This is the left tail fin of a toy jet that flies on four rotors. It steers nothing. It gives the toy its fighter look and takes knocks when the toy lands upside down.

Datum: the fin's root line, 33.3 mm above the floor, with y measured aft from the middle of the rotors.

- A slot in the foam body takes the root, from y = 26 to 77. Its floor lies 1.7 mm below the datum, from 1.2 mm inboard to 2.4 mm outboard. The walls spread to 2.5 mm inboard at 2 mm up, and 3 mm outboard at 1 mm up.
- The fin leans outboard by 35° from upright.
- Nothing may stand higher than 85 mm above the floor.
- Swept outline with panel lines on both faces, black.
- Survives a 100 g stop.
- 200,000 a year.

Bead foam of about 50 g/l suits a part that is hit often and should weigh next to nothing. The outline covers some 1,700 mm². At 3.7 mm thick that is 0.3 g, so in a 100 g stop the fin's own mass loads it with only 0.3 N.

A landing upside down is far harder, for the whole toy of 48 g comes down on the tips of its two fins. At 100 g that is 47 N, or 24 N each. The blade's root is 50 mm long and 3.7 mm thick, a section modulus of about 110 mm³. At the foam's strength of some 0.6 MPa it bears 66 N mm, and the tip stands 24 mm out to the side of it, so it gives way at about 3 N. The fin can't hold the toy up: it folds outboard, and the nose and deck take the rest. Whether it springs back without a crack is still open, and must be tried by dropping whole toys on their backs.

It is moulded lying flat, so the 35° lean costs nothing in the tool. The lean is put into the keel along the root, whose section is turned against the blade to stand upright in the slot. The keel fills the slot with 0.1 mm for glue, and its ends taper so that they leave the mould. Its upper edge stays visible as a rail along the root.

The blade rises 47 mm along its slope, which puts the tip about 72 mm above the floor. Its edges are bevelled by 0.8 mm. Panel lines are 0.4 mm deep, shallow enough to leave most of the thickness.

The part in CadQuery (millimetres):

```python
"""Left fin, lying flat: x runs aft from the middle of the rotors, y up the blade from the root line, and z through it toward the outboard face."""

import math
import cadquery as cq

LINE_W, LINE_DEPTH = 0.7, 0.4
MARK_D, MARK_PIP, MARK_H = 2.6, 0.6, 0.25  # the steam nozzles' marks: a ring of six pips round a seventh
FIN_LEAN = 35
FIN_T = 3.7
FIN = [(26.5, 1), (76.5, 1), (76.5, 4), (84, 17.5), (75, 47), (60.5, 47), (26.5, 3.8)]
FIN_BEVEL = 0.8
FIN_INNER_LINES = [[(53, 8), (53, 33)], [(69, 8), (69, 42)]]
FIN_OUTER_LINES = [[(36, 11), (51, 29)], [(54, 32), (62, 41.5)], [(67.5, 22), (67.5, 41)], [(73, 41), (79.5, 18)]]
FIN_MARKS = [(45.5, 13.5), (61, 12.5), (61.5, 32), (75, 20)]
KEEL = [(-2.4, 4.2), (-2.4, 2), (-1.1, -1.7), (2.3, -1.7), (2.9, 1), (2, 5)]  # across the body and up, from the fin's root
KEEL_Y = (26, 77)


def strokes(runs, z0, z1):
    """Bars of the panel lines' width along runs of points, from z0 to z1."""
    bars = cq.Workplane("XY")
    for run in runs:
        for (x0, y0), (x1, y1) in zip(run, run[1:]):
            bar = (
                cq.Workplane("XY", origin=((x0 + x1) / 2, (y0 + y1) / 2, z0))
                .slot2D(math.hypot(x1 - x0, y1 - y0) + LINE_W, LINE_W, math.degrees(math.atan2(y1 - y0, x1 - x0)))
                .extrude(z1 - z0)
            )
            bars = bars.union(bar)
    return bars


def marks(places, z0, z1):
    plane = cq.Workplane("XY", origin=(0, 0, z0))
    centres = plane.pushPoints(places).circle(MARK_PIP / 2).extrude(z1 - z0)
    rings = (
        cq.Workplane("XY", origin=(0, 0, z0))
        .pushPoints(places)
        .polygon(6, MARK_D, forConstruction=True)
        .vertices()
        .circle(MARK_PIP / 2)
        .extrude(z1 - z0)
    )
    return centres.union(rings)


s, c = math.sin(math.radians(FIN_LEAN)), math.cos(math.radians(FIN_LEAN))
keel = [(x * s + z * c, x * c - z * s) for x, z in KEEL]
inner, outer = strokes(FIN_INNER_LINES, -FIN_T, LINE_DEPTH - FIN_T / 2), strokes(FIN_OUTER_LINES, FIN_T / 2 - LINE_DEPTH, FIN_T)
pips = marks(FIN_MARKS, -FIN_T / 2 - MARK_H, FIN_T / 2 + MARK_H)
fin = (
    cq.Workplane("XY", origin=(0, 0, -FIN_T / 2))
    .polyline(FIN)
    .close()
    .extrude(FIN_T)
    .faces("|Z")
    .edges()
    .chamfer(FIN_BEVEL)
    .cut(inner)
    .cut(outer)
    .union(pips)
)

# Keel: its upper edge is the rail along the root, and its ends taper for draft
y0, y1 = KEEL_Y
middle = keel[0][0] / 2
sizes = ((y0, 0.3), (y0 + 2, 1), (y1 - 2, 1), (y1, 0.3))
sections = [
    cq.Wire.makePolygon([cq.Vector(y, middle + (w - middle) * f, t * f) for w, t in keel], close=True)
    for y, f in sizes
]
fin = fin.union(cq.Workplane(obj=cq.Solid.makeLoft(sections, True)))

result = fin
```
